- A fixed shaft on which six gripper fingers slide sideways; 20 a year.
- Ends: two side plates, inner faces 960 mm apart, each with a blind seat of 20.02 mm, 4 mm deep. An M10 countersunk clearance hole runs through each plate on the axis.
- Props: two stationary bushed hubs, 160 mm either side of the middle.
- One shaft of each pair also has a stop ring of 20.02 mm bore clamped at its middle.
- Sliding hubs: a composite bush with 20.06 mm bore in each end, greased. Their fingers stand at 53.5 to 66, 254 to 266.5 and 348 to 373 mm each side of the middle.
- Load: up to about 120 N from each sliding finger, jugs included, on the front shaft of a pair, which the jugs overhang when they are shifted forward.
- The head hangs on a robot, so mass counts. Hall wiped down daily.

Spans decide the material. Over a free 960 mm, six fingers would bend a 20 mm aluminium shaft by about 16 mm. The props cut it into 320 mm spans, where it bends less than 0.3 mm, so steel is not needed. In 7075-T6 the shaft weighs about 0.7 kg; in steel it would weigh 2.0 kg.

It is ground tube, 20 mm outside once anodised, with an 8 mm bore, sawn to 968 mm to fill both 4 mm seats. The bore removes 16% of the metal and only 2.6% of the stiffness, and is a start for the M10 threads, 22 mm deep at each end. Screws through the side plates then pull the frame together.

Hard anodising, 30 µm, gives the bushes a hard surface to run on. Half of it grows outward, which adds 0.03 mm to the diameter, so the tube is ground to 19.97 mm first; ground to 20 mm, it would not enter the 20.02 mm seats and stop ring. A 0.5 mm chamfer at each end leads the shaft through the bushes.

The part in CadQuery (millimetres):

```python
"""Cross shaft."""

import cadquery as cq

SIDE_Y = 480
CROSS_D = 20
CROSS_SEAT = 4
CROSS_BORE = 8
SHAFT_LEAD = 0.5  # the chamfer on each end of each shaft
COARSE = {4: 0.7, 5: 0.8, 6: 1, 8: 1.25, 10: 1.5, 12: 1.75}


def tap(body, end, d, depth):
    """A blind thread, with its core drilled three pitches on."""
    pitch = COARSE[d]
    body = body.faces(end).workplane(origin=(0, 0, 0)).hole(d, depth)
    core = round(d - pitch + 0.01, 1)
    return body.faces(end).workplane(origin=(0, 0, 0)).hole(core, depth + 3 * pitch)


half = SIDE_Y + CROSS_SEAT
shaft = (
    cq.Workplane("XY")
    .cylinder(2 * half, CROSS_D / 2)
    .faces("|Z")
    .edges()
    .chamfer(SHAFT_LEAD)
    .faces(">Z")
    .workplane(origin=(0, 0, 0))
    .hole(CROSS_BORE)
)
for end in (">Z", "<Z"):
    shaft = tap(shaft, end, 10, 22)

result = shaft
```
